An LED display sits behind the keypad of a warehouse machine and needs a clear cover. The keypad plate is 1.5 mm steel with a window of 38.5 x 20 mm, corners 1 mm. A printed polyester foil is glued over its front; centred on the window, it has an opening of 32.5 x 14 mm. The display's circuit board lies 6 mm behind the plate, and nothing may touch it.

The cover has to keep dust and wiping water out, stay readable, and stand a fingertip pushing with 30 N. No screws or frame can show on the front. We build 400 machines a year.

The foil already overlaps the window by 3 mm all round, so the cover can hide behind it: a flat piece that lies in the plate's window and is stuck to the back of the foil. That seals the opening and needs no frame.

Acrylic is clear and cuts cleanly by laser, with no tool to pay for. The piece is 37.9 x 19.4 mm, 0.3 mm smaller than the window on every side, with the same 1 mm corners. That leaves a glued rim 2.7 mm wide, about 280 mm². A 30 N push loads the glue with 0.11 N/mm² on average. But it drives the cover away from the foil, with nothing behind it, and the foil peels from the cover's edge: 30 N on 115 mm of edge is 0.26 N/mm, and about twice that with the finger near one end. Adhesive film peels at roughly 0.5 to 1 N/mm, so the foil alone doesn't hold the cover safely.

Once the cover is stuck to the foil, and before the circuit board goes on, the 0.3 mm gap round the cover is therefore filled from behind as well, flush with the plate's back, with a flexible glue made for acrylic and steel. On about 170 mm² that glue carries 0.18 N/mm² in shear, about twice that with the finger near one end, and such glues hold over 1 N/mm². The glue isn't drawn; the model's note names it.

At 1.5 mm it is as thick as the plate and ends flush with its back, so the full 6 mm to the board stays free.

The part in OpenSCAD (millimetres):

```openscad
// Display lens. Lies in the plate's window, stuck to the foil's back; flexible glue fills the 0.3 mm gap to the plate.
// The origin is the middle of the keypad plate's front face, 21 mm above the window's middle; +z points out of the front.

$fn = 96;

KEYPAD_T = 1.5;
DISPLAY_V = -21;
DISPLAY = [38.5, 20];

// A rectangle around the origin with rounded corners.
module oblong(size, r) {
    offset(r = r)
        square([size[0] - 2 * r, size[1] - 2 * r], center = true);
}

module lens() {
    translate([0, DISPLAY_V, -KEYPAD_T])
        linear_extrude(height = KEYPAD_T)
            oblong([DISPLAY[0] - 0.6, DISPLAY[1] - 0.6], 1);
}

lens();
```
